Three joints of a robot turn on a servo on one side and on a small idler bearing on the other. Each idler needs an end piece that keeps the bearing on its stub and hides it.

- Bearing: 8 x 16 x 5 mm; its inner ring is 10.5 mm across at the face. The inner ring stands still and the outer ring turns with the joint.
- Stub: 8 mm, ending 0.2 mm below the bearing's outer face, with a through hole for an M4 button-head screw (head 7.6 mm).
- At two of the joints the bearing lies at the bottom of a turning recess, 20.2 mm wide and 1.5 mm deep. At the third, the turning face is level with the bearing.
- Side load: up to 50 N outward along the axis.
- At two of the joints it is in view, at hand height. 300 a year.

The cap has to press on the inner ring and touch nothing that turns. A foot of 10 mm diameter, 0.5 mm high, bears on that ring. The disc above it spans 19.4 mm and covers the whole bearing, 0.5 mm clear of the outer ring. That also clears the turning face at the joint without a recess. In the 20.2 mm recess it leaves 0.4 mm all round.

The stub ends below the bearing's face, so the M4 screw through the 4.5 mm hole presses the cap on the ring and not on the stub's end. A push of 50 N spreads over about 28 mm² of ring, which is 2 MPa.

Nylon is enough for that, but not for a fully tightened screw. At the usual 2.8 N m an M4 screw pulls with about 3500 N, which is 119 MPa under its head, and PA12 yields at about 45 MPa. It must be tightened to 0.3 N m only: that gives about 375 N, or 13 MPa under the head and on the ring, and still holds the bearing against the 50 N. The caps are sintered in PA12, 2 mm thick in all, and painted. The outer edge is rounded by 1 mm because hands will brush it.

CAD program (CadQuery, mm):

```python
"""Idler cap."""

import cadquery as cq

IDLER_CAP_T = 2

CLEAR = {2: 2.4, 3: 3.4, 4: 4.5, 5: 5.5, 6: 6.6, 2.2: 2.6, 2.9: 3.3, 3.5: 3.9}  # clearance holes


def make_idler_cap():
    """Clamps the idler bearing's inner ring on its stub, and covers the bearing."""
    return (
        cq.Workplane("XY")
        .circle(5)
        .extrude(0.5)
        .union(cq.Workplane("XY", origin=(0, 0, 0.5)).circle(9.7).extrude(IDLER_CAP_T - 0.5))
        .faces(">Z")
        .edges()
        .fillet(1)
        .cut(cq.Workplane("XY").circle(CLEAR[4] / 2).extrude(IDLER_CAP_T))
    )


result = make_idler_cap()
```
